Lamps on our underwater vehicle sit on brackets that users move along a frame tube. Two of these parts hold each bracket down.

From the tube's centre: the tube is 22 mm outside and painted, and the bracket is a 3 mm plate lying on top of it, from 11 to 14 mm up. The plate has 4.5 mm holes, 13 mm to each side of the centre. Stay below 30 mm up.

A lamp with its bracket weighs 0.3 kg, centred 56 mm to the side. Allow ten times its weight for knocks, which is 1.7 N m trying to turn the pair round the tube. It must come off with a spanner and leave the tube undrilled. Salt water. We need 40 a year.

A U of bent rod goes round the tube and up through the plate, so nothing is drilled and it can shift anywhere along. It is 4 mm rod in 316 stainless for the salt water, threaded M4 at both ends and then bent.

The bend's middle line has a 13 mm radius. That lays the rod on the 22 mm tube and brings both legs straight up into the holes. The threads run down to 10 mm above the centre, 1 mm below the plate, so the nuts can always pull tight.

The legs differ. The long one ends at 24 mm and takes a 5 mm lock nut, which does the tightening. The short one ends at 18 mm, enough for a plain nut.

At 300 N a leg the thread sees 34 MPa. With friction of 0.15, two hooks hold 2 x 0.15 x 1,200 N x 11 mm = 4 N m against the 1.7 N m asked.

CAD program (FreeCAD, mm):

```python
"""Hook bolt. A U round the rail with both legs threaded M4; the long leg's nut draws it tight."""

import FreeCAD as App
import Part
from FreeCAD import Vector

TUBE_D = 22
TUBE_R = TUBE_D / 2
HOOK_D = 4
HOOK_LONG = 24
HOOK_SHORT = 18
HOOK_R = TUBE_R + HOOK_D / 2

long_leg = Part.makeCylinder(HOOK_D / 2, HOOK_LONG, Vector(0, HOOK_R, 0))
short_leg = Part.makeCylinder(HOOK_D / 2, HOOK_SHORT, Vector(0, -HOOK_R, 0))

profile = Part.Face(Part.Wire(Part.makeCircle(HOOK_D / 2, Vector(0, HOOK_R, 0), Vector(0, 0, 1))))
bend = profile.revolve(Vector(0, 0, 0), Vector(-1, 0, 0), 180)

hook = long_leg.fuse([bend, short_leg]).removeSplitter()

result = hook
Part.show(result)
```
